At the tip of a robot's beam, a belt's return roller must be adjustable by 5 mm each way along the beam, against a pull of about 1.3 kN toward it. The roller's M8 pin screws into a steel slide, 34.2 x 31.7 mm and 16 mm long, which an M8 jack screw pushes off the beam's end plate; from the beam's middle and the roller's axis height, the slide reaches from 11.7 mm on the far side to 22.5 mm on the roller's side, the pin's collar bears at 34.5 mm and the belt pulls at 53.5 mm, with the roller's axis 22 mm beyond the end plate. The plate reaches 40 mm to each side, but at the upper of two places only 9 mm above the axis; a cover on the far side takes an M5 screw 11 mm beyond and 18 mm below the axis; 400 are needed a year.

The jack screw sends the belt's pull into the end plate, but the belt runs well to its side, so this part must also keep the slide from twisting. I mill it from a 6061 block, 74.5 x 50 x 44 mm, with the slide's channel cut right through it: 34.5 x 32 mm, 0.3 mm larger than the slide each way.

The wall on the roller's side is 12 mm thick. Its slot is 8.4 mm high and lets the 8 mm pin move 5 mm each way. Tightening the pin locks the slide to this wall.

Two M6 screws run through the full 44 mm into the end plate, on the side away from the roller. They sit 14 mm below and 1 mm above the axis, because the plate ends 9 mm above it at the upper place. The far side stands flush with the plate's 40 mm, and carries the cover's M5 thread.

The model, in build123d:

```python
"""Idler carrier. Screwed flat to the tip plate; it guides the slide that tensions a crosswise belt."""

import math
from build123d import *

X = Vector(1, 0, 0)
Y = Vector(0, 1, 0)
CUT = Mode.SUBTRACT


def both(half, middle=0):
    return [middle - half, middle + half]


def grid(xs, ys, zs):
    """Every point of a pattern; each coordinate is a number or a list."""
    xs, ys, zs = (v if isinstance(v, (list, tuple)) else [v] for v in (xs, ys, zs))
    return [Vector(x, y, z) for x in xs for y in ys for z in zs]


def moved(points, by):
    return [p + by for p in points]


PITCH = {3: 0.5, 4: 0.7, 5: 0.8, 6: 1, 8: 1.25, 10: 1.5, 12: 1.75, 16: 2}
CLEARANCE = {3: 3.4, 4: 4.5, 5: 5.5, 6: 6.6, 8: 9, 10: 11, 12: 13.5, 16: 18}
COUNTERBORE = {4: 7.5, 5: 9.5, 6: 11, 8: 14.5}
CROSS_W = 80
CARRIER_L, CARRIER_H, CARRIER_FACE = 44, 50, 34.5
CARRIER_SCREWS = grid(-22, 0, [-14, 1])
GUIDEWAY_X = [-12, 22.5]
GUIDEWAY_H = 32
RETURN_TRAVEL = 5
NOSE_SCREW = Vector(-CROSS_W / 2, -11, -18)


def along(plane, at):
    """A base plane moved to that coordinate on its own axis, and the direction of that axis."""
    way = Vector(*(abs(c) for c in plane.z_dir))
    return Plane(way * at, plane.x_dir, plane.z_dir), way


def outline(corners):
    """A closed wire through (u, v) corners; a third number rounds that corner."""
    points, ends = [Vector(*c[:2]) for c in corners], []
    edges = []
    for k, here in enumerate(points):
        radius = corners[k][2] if len(corners[k]) > 2 else 0
        if not radius:
            ends.append((here, here))
            continue
        back, on = (points[k - 1] - here).normalized(), (points[(k + 1) % len(points)] - here).normalized()
        half = math.radians(back.get_angle(on)) / 2
        start, end = (here + way * (radius / math.tan(half)) for way in (back, on))
        edges.append(Edge.make_three_point_arc(start, here + (back + on).normalized() * (radius / math.sin(half) - radius), end))
        ends.append((start, end))
    edges += [Edge.make_line(a[1], b[0]) for a, b in zip(ends, ends[1:] + ends[:1]) if (a[1] - b[0]).length > 1e-6]
    return Wire(edges)


def oblong(us, vs, radius=0):
    return [(us[0], vs[0], radius), (us[1], vs[0], radius), (us[1], vs[1], radius), (us[0], vs[1], radius)]


def prism(plane, corners, span, mode=Mode.ADD):
    """Sketch an outline on a base plane, and extrude it over a span of the third axis."""
    start, way = along(plane, min(span))
    with BuildSketch(start) as sketch:
        add(Face(outline(corners)))
    extrude(sketch.sketch, max(span) - min(span), dir=way, mode=mode)


def rods(points, way, diameter, length, mode=Mode.ADD):
    with Locations([Plane(p + way * (length / 2), z_dir=way).location for p in points]):
        Cylinder(diameter / 2, length, mode=mode)


def drill(points, way, diameter, depth):
    rods(points, way, diameter, depth, CUT)


def clear(points, way, screw, depth, sunk=0):
    """Clearance holes, counterbored if the heads are sunk."""
    drill(points, way, CLEARANCE[screw], depth)
    if sunk:
        drill(points, way, COUNTERBORE[screw], sunk)


def tap(points, way, screw, depth, blind=False):
    """Tapped holes at their major diameter; a blind one has its core hole two pitches deeper."""
    drill(points, way, screw, depth)
    if blind:
        drill(points, way, round(screw - PITCH[screw], 1), depth + 2 * PITCH[screw])


RETURN_SLOT = oblong(both(4.2 + RETURN_TRAVEL), both(4.2), 4.2)

with BuildPart() as carrier:
    prism(Plane.XZ, oblong([-CROSS_W / 2, CARRIER_FACE], both(CARRIER_H / 2), 2), both(CARRIER_L / 2))
    prism(Plane.XZ, oblong(GUIDEWAY_X, both(GUIDEWAY_H / 2), 6.5), both(CARRIER_L / 2), CUT)
    prism(Plane.YZ, RETURN_SLOT, [GUIDEWAY_X[1], CARRIER_FACE], CUT)
    clear(moved(CARRIER_SCREWS, -Y * (CARRIER_L / 2)), Y, 6, CARRIER_L)
    tap([NOSE_SCREW], X, 5, 11, blind=True)

result = carrier.part
```
